This door closes the battery bay in the belly of a 24 g toy quadcopter. Datum, seen from ahead of the nose: x right and y toward the tail from the aircraft's middle, z up from the floor.

- Bay rim: z = 7.3; opening 20.8 mm wide, y = -13 to 16.3.
- Recess round it: 22.1 mm wide, front edge at y = -13.65, open at the tail. The belly curves up ahead of it and on the right.
- Left: two square lips at y = ±7, edge x = -12.2, top z = 8.2, reached through slots 4.6 mm wide. Room above them to z = 9.7 and x = -13.6.
- Right: M1.6 insert at (13.2, 0), face z = 9.6, in a round-ended housing of radius 2.95.
- Screw M1.6 x 4, head 3.2 x 1.3 mm; its 3 x 0.4 mm retaining washer must keep it in the door.
- Load: 35 N downward at (0, -1.65), from the cell in a drop.
- Opens only with a tool, fits one way only, and stays 5 mm off the floor.
- 200,000 a year.

Two lips on one side and one thread on the other suggest a door that hooks in and swings shut, so a single screw closes it and it cannot go in reversed. It is moulded in ABS as a 1.5 mm plate.

Two tongues, 4.4 mm wide and 1.1 mm thick, reach 1.0 mm over the lips. The load lies ahead of the middle, so the front tongue takes about 13 N. The tongue is weakest where it turns down to the plate, on a slanting section that is also 1.1 mm thick. With the load at the tip, 1.6 mm from the middle of that section, bending gives 13 x 1.6 / (4.4 x 1.1² / 6) = 23 MPa. The pull along the tongue, 11 N, adds 11 / (4.4 x 1.1) = 2.3 MPa. That makes about 26 MPa, which ABS bears, as it yields at about 40 MPa.

On the right a round-ended tab, 5.6 mm wide, rises to the insert's face. It has a 3.5 mm well for the head, 1 mm of plastic under the head, and a 0.4 mm recess on top for the washer. The tab's underside slopes up with the belly, and a bevel of 3 x 0.9 mm leads the front edge into the curve. The underside lies at z = 5.8, clear of the floor.

The part in build123d (millimetres):

```python
"""Battery door. Its tongues are hooked over the lips on the left; it then swings up, and the screw draws its tab into the shell on the right."""

from math import radians, tan
from build123d import *

SEAM = 14.2  # the two shells meet here
WALL = 1
DRAFT = 1
SHUT_OFF = 3  # where a mould's halves shut on each other
PLAY = 0.1  # a side, between mouldings that drop into each other
DOOR_Z, DOOR_T = 5.8, 1.5
BAY_FLOOR = DOOR_Z + DOOR_T
BAY_W = 20.8
BAY_FRONT = -13
BAY_WALL = 0.9
POCKET_REAR = 16.3
DOOR_W, DOOR_FRONT, DOOR_REAR, DOOR_CORNER = 21.8, BAY_FRONT - 0.5, POCKET_REAR + BAY_WALL, 1.2
DOOR_EDGE, DOOR_BEVEL = 0.5, (3, 0.9)  # the bevel leads the front edge into the belly's curve
TONGUE_W, TONGUE_T, TONGUE_Y, TONGUE_TIP = 4.4, 1.1, (-7, 7), 13.2  # two tongues on the left hook over square lips
LIP_X = 12.2
LIP_Z = 8.2
DOOR_SCREW_AT, DOOR_SCREW_SEAT = (13.2, 0), 8.2  # on the right, so that the bay opens only with a tool
DOOR_SCREW_D = 1.6
DOOR_SCREW_HEAD = (3.2, 1.3)
KEEPER_D = 3
KEEPER_T = 0.4
TAB_W, TAB_TOP = 5.6, DOOR_SCREW_SEAT + WALL + KEEPER_T


def post(d, z_from, z_to, draft=DRAFT, at=(0, 0)):
    """A round post, d across at z_from, that narrows by its draft toward z_to."""
    plane = Plane((*at, z_from), z_dir=(0, 0, z_to - z_from))
    length = abs(z_to - z_from)
    return Solid.make_cone(d / 2, d / 2 - length * tan(radians(draft)), length, plane) if draft else Solid.make_cylinder(d / 2, length, plane)


def prism(width, length, corner, z_from, z_to, draft=DRAFT, at=(0, 0)):
    """A block with round corners, of that size at z_from, that narrows by its draft toward z_to."""
    if draft < 0:
        grow = abs(z_to - z_from) * tan(radians(-draft))
        return prism(width + 2 * grow, length + 2 * grow, corner and corner + grow, z_to, z_from, -draft, at)
    with BuildPart() as block:
        with BuildSketch(Plane((*at, z_from), x_dir=(1, 0, 0), z_dir=(0, 0, z_to - z_from))):
            RectangleRounded(width, length, corner) if corner else Rectangle(width, length)
        extrude(amount=abs(z_to - z_from), taper=draft)
    return block.part


def profiled(width, *profile):
    """A profile of (x, z) points, extruded to a width about y = 0."""
    with BuildPart() as solid:
        with BuildSketch(Plane.XZ):
            Polygon(*profile, align=None)
        extrude(amount=width / 2, both=True)
    return solid.part


def between(width, front, rear, corner, z_from, z_to, draft=DRAFT):
    """A prism on the middle line, from front to rear."""
    return prism(width, rear - front, corner, z_from, z_to, draft, (0, (front + rear) / 2))


def door_tab(grow, z_from, z_to, draft):
    """The outline of the door's tab, from the bay's side to a round end about the screw."""
    (x, y), radius = DOOR_SCREW_AT, TAB_W / 2 + grow
    with BuildPart() as tab:
        add(prism(2 * (x - BAY_W / 2 + radius), 2 * radius, radius - 0.1, z_from, z_to, draft, (BAY_W / 2, y)))
        split(bisect_by=Plane.YZ.offset(BAY_W / 2 + PLAY / 2 - grow))
    return tab.part


def tongue_band():
    """The width of a tongue, which narrows both ways from the face that bears on its lip."""
    return prism(4 * LIP_X, TONGUE_W, 0, LIP_Z, SEAM, DRAFT) + prism(4 * LIP_X, TONGUE_W, 0, LIP_Z, DOOR_Z - 1, DRAFT)


(x, y), edge, knee, back, top = DOOR_SCREW_AT, DOOR_W / 2, LIP_X - 1.5 * PLAY, (BAY_W + PLAY) / 2, LIP_Z + TONGUE_T
with BuildPart() as door:
    add(between(DOOR_W, DOOR_FRONT, DOOR_REAR, DOOR_CORNER, BAY_FLOOR, DOOR_Z, SHUT_OFF))
    chamfer(door.faces().sort_by(Axis.Z)[0].edges(), DOOR_EDGE)
    run, rise = DOOR_BEVEL
    add(Rot(Z=90) * profiled(2 * DOOR_W, (DOOR_FRONT, DOOR_Z), (DOOR_FRONT + run, DOOR_Z), (DOOR_FRONT, DOOR_Z + rise)), mode=Mode.SUBTRACT)
    tongue = profiled(2 * TONGUE_W, (-edge + WALL, DOOR_Z), (-edge, DOOR_Z), (-knee + 0.15, DOOR_Z + 1), (-knee, LIP_Z), (-TONGUE_TIP, LIP_Z),
                      (-TONGUE_TIP + 0.3, top), (-back - 1, top), (-back - 0.05, BAY_FLOOR + 0.5), (-back, BAY_FLOOR), (-edge + WALL, BAY_FLOOR))
    with Locations([(0, at) for at in TONGUE_Y]):
        add(tongue & tongue_band())
    # the tab rises with the belly; its well sinks the screw's head, and its recess takes the keeper
    end = x + TAB_W / 2
    add(door_tab(0, BAY_FLOOR, TAB_TOP, DRAFT) + door_tab(0, BAY_FLOOR, DOOR_Z, DRAFT))
    add(Pos(0, y) * profiled(2 * TAB_W, (edge + 0.3, DOOR_Z), (end + PLAY, DOOR_Z), (end + PLAY, TAB_TOP - BAY_WALL)), mode=Mode.SUBTRACT)
    add([post(DOOR_SCREW_HEAD[0] + 3 * PLAY, DOOR_SCREW_SEAT, DOOR_Z, -DRAFT, (x, y)), post(DOOR_SCREW_D + 3 * PLAY, DOOR_SCREW_SEAT, TAB_TOP, 0, (x, y)),
         post(KEEPER_D + 3 * PLAY, TAB_TOP - KEEPER_T, TAB_TOP, -DRAFT, (x, y))], mode=Mode.SUBTRACT)

result = door.part
```
